Under a drone's hub hangs a tray with the batteries and the parcel, 12 kg in all, and four of these hold it there: 240 a year. Each spans the 153 mm between the tray's upper face and the hub plate's underside, at (±74, ±72) from the centre, and takes an M4 screw through either plate, reaching in about 7 mm from the hub and 8 mm from the tray. The battery's flank is at x = 64.5 and the cage's inner wall at x = 82, and the cage's roof may be pierced up to 12 mm wide. In a 3 g landing the load reaches three times its weight; the air is salty.

The pull is small: 12 kg × 9.81 × 3 / 4 = 88 N a post. Handling and the screw threads therefore settle the size. I take 8 mm round bar in 6061, faced to 153 mm and tapped M4 at both ends on the lathe.

Round a 4 mm thread that leaves 2 mm of wall, or 38 mm² of metal, and the landing stresses it to 2.3 MPa. Steel would add weight and nothing the load needs. Bare 6061 pits in salty air, most of all where a stainless screw touches it, so the posts are anodised once they are tapped. The post stands 5.5 mm clear of the battery and 4 mm clear of the cage's wall, so neither rubs.

The threads are 9 mm deep, so the screws clamp the plates before they reach the bottom. The pilot holes go two pitches deeper for the tap. A 0.5 mm chamfer on each end helps the post through the cage's roof. Length is the dimension to hold, because four unequal posts would tilt the tray.

The part in FreeCAD (millimetres):

```python
"""Cage post."""

import FreeCAD as App
import Part
from FreeCAD import Vector

ARM_Z = 605
PITCH = {2.5: 0.45, 3: 0.5, 4: 0.7, 5: 0.8}
TAP_DRILL = {2.5: 2.05, 3: 2.5, 4: 3.3, 5: 4.2}
LEAD_IN = 0.5
ROOT_SIDE = 44
PLATE_T = 3
LOWER_Z = ARM_Z - ROOT_SIDE / 2 - PLATE_T
TRAY_Z, TRAY_T, TRAY_GAP = 413, 2, 10
CAGE_Z = TRAY_Z + 2 * TRAY_T + TRAY_GAP
POST_D = 8
POST_THREAD = 9
UP = Vector(0, 0, 1)
DOWN = Vector(0, 0, -1)


def drilled(shape, d, depth, start, direction):
    return shape.cut(Part.makeCylinder(d / 2, depth, start, direction))


def tapped(shape, size, depth, start, direction):
    """A blind thread, with its pilot hole two pitches deeper."""
    shape = drilled(shape, size, depth, start, direction)
    return drilled(shape, TAP_DRILL[size], depth + 2 * PITCH[size], start, direction)


POST_L = LOWER_Z - CAGE_Z

part = Part.makeCylinder(POST_D / 2, POST_L)
part = part.makeChamfer(LEAD_IN, [e for e in part.Edges if isinstance(e.Curve, Part.Circle)])
part = tapped(part, 4, POST_THREAD, Vector(0, 0, POST_L), DOWN)
part = tapped(part, 4, POST_THREAD, Vector(0, 0, 0), UP)

result = part
Part.show(result)
```
